- Rear end of a small fan-cooled motor; it locates the rotor lengthways. 144 a year.
- Datum: motor axis, z negative to the rear, angles from +x.
- Motor frame ends at z −255 with a 98 H7 bore, 4 mm deep. M5 tie bolts at radius 55, at 0°, 90°, 180°, 270°, with heads at the rear.
- Winding: 58 mm inside, 83 mm outside, ends at z −255; a thermal switch on it reaches −259.
- Ball bearing 35 × 11, rear face −264, held in front by a circlip in a 37 × 1.6 mm groove.
- Brake on the rear face: three M4 screws on a 72 mm circle at 80°, 200°, 320°. It holds 4 N m.
- Cowl, 128 mm inside: M4 screws at z −262 and 45°, 135°, 205°, 335°. Cooling air flows forward inside it.
- Peak thrust on the bearing: 0.4 kN. The rotor's air gap is 0.3 mm. Its end ring, 34 mm inside and 51.4 mm outside, ends at z −247.

Everything here hangs on one bearing seat, so the shield is milled from 6061 plate and its spigot is turned true to that seat. A casting would need a pattern for a shape that is nearly flat.

The spigot is 98 h7, 3 mm long, and runs within 0.04 mm of the seat, which keeps the rotor centred in its 0.3 mm gap. The bearing sits in a 44 mm boss that reaches forward into the winding, with 7 mm of space all round and 1.4 mm in front, to the rotor's end ring. That saves length. The thrust goes into a shoulder behind the bearing or the circlip in front.

The floor lies at z −260, 1 mm behind the thermal switch. It is 7 mm thick and gives the brake's M4 screws 1.75 diameters of thread.

The body is 104 mm across, which leaves a 12 mm ring for air inside the cowl. Only eight lugs cross it: four for the tie bolts and four that reach out to the cowl's screws.

The model, in CadQuery:

```python
"""Rear shield. Carries the bearing that locates the rotor, the brake and the cowl."""

import math
import cadquery as cq

SPIGOT_D = 98
SPIGOT_L = 3
SPIGOT_WALL = 4
SPIGOT_PLAY = 0.03
FRAME_Z = (-153, -255)
TIE_R = 55
TIE_LUG = 13
TIE_BOLTS = ((TIE_R, 0), (0, TIE_R), (-TIE_R, 0), (0, -TIE_R))
SHIELD_BACK_Z, SHIELD_FLOOR_Z, SHIELD_D, SHIELD_BOSS, SHIELD_THREAD = -267, -260, 104, (44, -248.4), 9
COWL_D = 130
COWL_T = 1
COWL_SCREW_ANGLES, COWL_SCREW_Z = (45, 135, 205, 335), -262
BEARINGS = {"Cover": (12, 32, 10, 18.5, -112), "Motor": (15, 35, 11, 21.4, -127), "Shield": (15, 35, 11, 21.4, -264)}  # bore, outside, width, inner ring's outside, rear face
TAPER_OD = 47
TAPER_T = 15
CUP_SPACER = (41, 46.8, 5.5)
WHEEL_CONE_Z = -56  # lies in the gearbox in front of the motor; this part does not use it
CIRCLIPS = {  # seat, groove, its width and rear edge, the ring's thickness and lugs
    "Bore": (TAPER_OD, 49.5, 1.85, WHEEL_CONE_Z + TAPER_T + CUP_SPACER[2], 1.75, 6.4), "Shield": (35, 37, 1.6, -253, 1.5, 5.4),
    "Rotor": (15, 14.3, 1.1, -265.1, 1, 3.6), "Fan": (14, 13.4, 1.1, -321.1, 1, 3.5),
}
SHIELD_THROAT = 28
BRAKE_PCD = 72
BRAKE_TURN = 20
PITCH = {2.5: 0.45, 3: 0.5, 4: 0.7, 5: 0.8, 6: 1, 8: 1.25, 10: 1.5, 12: 1.75, 16: 1.5}
TAP_DRILL = {2.5: 2.05, 3: 2.5, 4: 3.3, 5: 4.2, 6: 5, 8: 6.8, 10: 8.5, 12: 10.2, 16: 14.5}
CLEAR = {2.5: 2.7, 3: 3.4, 4: 4.5, 5: 5.5, 6: 6.6, 8: 9, 10: 11}


def polar(radius, angle):
    return radius * math.cos(math.radians(angle)), radius * math.sin(math.radians(angle))


def level(z):
    """A horizontal workplane at height z."""
    return cq.Workplane("XY", origin=(0, 0, z))


def turned(half_section):
    """A solid of revolution about Z from (radius, z) corners."""
    return cq.Workplane("XZ").polyline(half_section).close().revolve(360, (0, 0), (0, 1))


def tapped_hole(d, depth):
    """A blind thread down from z = 0; the tap drill goes three pitches further."""
    core, drilled = TAP_DRILL[d] / 2, depth + 3 * PITCH[d]
    return turned([(0, 0), (d / 2, 0), (d / 2, -depth), (core, -depth), (core, -drilled), (0, -drilled - 0.6 * core)])


def seat(d, depth, lead=0.5):
    """A bore down from z = 0 with a lead-in."""
    return turned([(0, 0), (d / 2 + lead, 0), (d / 2, -lead), (d / 2, -depth), (0, -depth)])


def clip_groove(name):
    """What a circlip's groove takes from its shaft or bore."""
    d, groove, width, rear, *_ = CIRCLIPS[name]
    open_to = d / 2 + math.copysign(1, d - groove)
    return turned([(groove / 2, rear), (open_to, rear), (open_to, rear + width), (groove / 2, rear + width)])


def shield_plate(thickness):
    """A disc with round-ended lugs for the tie bolts and square ones for the cowl's screws."""
    plate = level(SHIELD_BACK_Z).circle(SHIELD_D / 2).extrude(thickness)
    for angle in (0, 90):
        plate = plate.union(level(SHIELD_BACK_Z).slot2D(2 * TIE_R + TIE_LUG, TIE_LUG, angle).extrude(thickness))
    for angle in COWL_SCREW_ANGLES:
        lug = level(SHIELD_BACK_Z).box(COWL_D / 2, TIE_LUG, thickness, centered=(False, True, False))
        plate = plate.union(lug.rotate((0, 0, 0), (0, 0, 1), angle))
    plate = plate.intersect(level(SHIELD_BACK_Z).circle(COWL_D / 2 - COWL_T - 0.1).extrude(thickness))
    return (
        plate.edges("|Z")
        .filter(lambda e: abs(math.hypot(e.Center().x, e.Center().y) - SHIELD_D / 2) < 0.01)
        .fillet(3.2)
    )


BRAKE_HOLES = [polar(BRAKE_PCD / 2, angle + BRAKE_TURN) for angle in (60, 180, 300)]

bearing, face = BEARINGS["Shield"], FRAME_Z[1]
shield = (
    shield_plate(face - SHIELD_BACK_Z)
    .union(level(face).circle((SPIGOT_D - SPIGOT_PLAY) / 2).extrude(SPIGOT_L))
    .cut(level(SHIELD_FLOOR_Z).circle(SPIGOT_D / 2 - SPIGOT_WALL).extrude(20))
    .union(level(SHIELD_FLOOR_Z).circle(SHIELD_BOSS[0] / 2).extrude(SHIELD_BOSS[1] - SHIELD_FLOOR_Z))
    .cut(seat(bearing[1], SHIELD_BOSS[1] - bearing[4]).translate((0, 0, SHIELD_BOSS[1])))
    .cut(clip_groove("Shield"))
)
for d, places in ((SHIELD_THROAT, [(0, 0)]), (CLEAR[5], TIE_BOLTS), (4, BRAKE_HOLES)):
    shield = shield.cut(level(SHIELD_BACK_Z).pushPoints(places).circle(d / 2).extrude(face - SHIELD_BACK_Z))

cowl_thread = (
    tapped_hole(4, SHIELD_THREAD)
    .rotate((0, 0, 0), (0, 1, 0), 90)
    .translate((COWL_D / 2 - COWL_T, 0, COWL_SCREW_Z))
)
for angle in COWL_SCREW_ANGLES:
    shield = shield.cut(cowl_thread.rotate((0, 0, 0), (0, 0, 1), angle))

result = shield
```
